Each drive wheel of an indoor robot slides up and down on two upright rods. This part holds the rods' feet and lets the whole unit be taken out downward.

Datum: x from the axle along the travel, y from the robot's centreline, z from the floor, mm.

- Rods of 16 mm stand at (±44,150), with 12 mm spigots below, tapped M8 in the end. Their spacing must suit a block bored separately.
- The chassis above has its underside at z 47, with tapped M8 holes at (±88,140) and (±88,245).
- A 140 mm wheel fills y 170 to 236. An axle clamp, 48 x 36 about (0,150), dips 18 below z 48.
- Each spring pulls its rod up with as much as 134 N. The tyre's overhang adds 17 N m a pair.
- Keep everything at least 30 above the floor.
- 400 a year.

Floor clearance decides the thickness. An 8 mm steel plate under the chassis leaves 39 mm, and 33 mm at the rods' washers and screws. It gives the spigots 7 mm of seat and takes the 4.5 mm deep countersinks of the four M8 screws, which lie flush.

One rod hole is reamed to 12 mm and locates the unit. The other is 12.3 mm, so the second rod can settle to the block's true spacing before it is tightened. Two tight holes could make the slide bind.

The plate is 200 x 140 mm. Its opening clears the tyre by 6 mm at front and back, and a 54 mm wide bay lets the axle clamp dip through. The profile is laser cut; the rod holes and countersinks are finished in a jig.

The part in FreeCAD (millimetres):

```python
"""Drive plate. Screwed under the bottom plate; it carries the two rods, and the wheel and the axle's cap pass through it."""

import FreeCAD as App
import Part
from FreeCAD import Vector

CLEAR = {3: 3.4, 4: 4.5, 5: 5.5, 6: 6.6, 8: 9, 10: 10.5}  # clearance holes
SINK = {6: 13.5, 8: 18}  # countersinks for ISO 10642
BASE_Z = 55
BASE_T = 8
UNDER_BASE = BASE_Z - BASE_T
WHEEL_D = 140
WHEEL_Y = 205
HUB_ENDS = (-35, 31)
ROD_X = 44
ROD_Y = 150
ROD_SPIGOT = 12
BLOCK_W = 36
CAP_L = 48
ROD_SET = 0.3  # one rod of each pair floats in its hole until it is tightened to suit the block
DRIVE_PLATE, DRIVE_SCREWS = (-100, 100, 120, 260), [(x, y) for x in (-88, 88) for y in (140, 245)]
WHEEL_GAP = 6
UNDER_DRIVE = UNDER_BASE - BASE_T

LOCATING_ROD, FLOATING_ROD = (-ROD_X, ROD_Y), (ROD_X, ROD_Y)


def round_corners(shape, radius):
    """Fillet the upright edges."""
    return shape.makeFillet(radius, [e for e in shape.Edges if e.BoundBox.ZLength > BASE_T / 2])


def span(x0, x1, y0, y1, radius=0):
    """A block between limits, as thick as the plate."""
    block = Part.makeBox(x1 - x0, y1 - y0, BASE_T, Vector(x0, y0, UNDER_DRIVE))
    return round_corners(block, radius) if radius else block


def bores(points, d):
    return [Part.makeCylinder(d / 2, BASE_T, Vector(x, y, UNDER_DRIVE)) for x, y in points]


x = WHEEL_D / 2 + WHEEL_GAP
plate = span(*DRIVE_PLATE, 8)

opening = span(-x, x, WHEEL_Y + HUB_ENDS[0] - 2, WHEEL_Y + HUB_ENDS[1] + WHEEL_GAP)
opening = opening.fuse(span(-CAP_L / 2 - 3, CAP_L / 2 + 3, ROD_Y - BLOCK_W / 2 - 3, WHEEL_Y))
opening = round_corners(opening.removeSplitter(), 5)
plate = plate.cut(opening)

holes = bores([LOCATING_ROD], ROD_SPIGOT)
holes += bores([FLOATING_ROD], ROD_SPIGOT + ROD_SET)
holes += bores(DRIVE_SCREWS, CLEAR[8])
for hole in holes:
    plate = plate.cut(hole)

# 90 degree countersinks, open at the underside
for px, py in DRIVE_SCREWS:
    sink = Part.makeCone(SINK[8] / 2, CLEAR[8] / 2, (SINK[8] - CLEAR[8]) / 2, Vector(px, py, UNDER_DRIVE))
    plate = plate.cut(sink)

result = plate
Part.show(result)
```
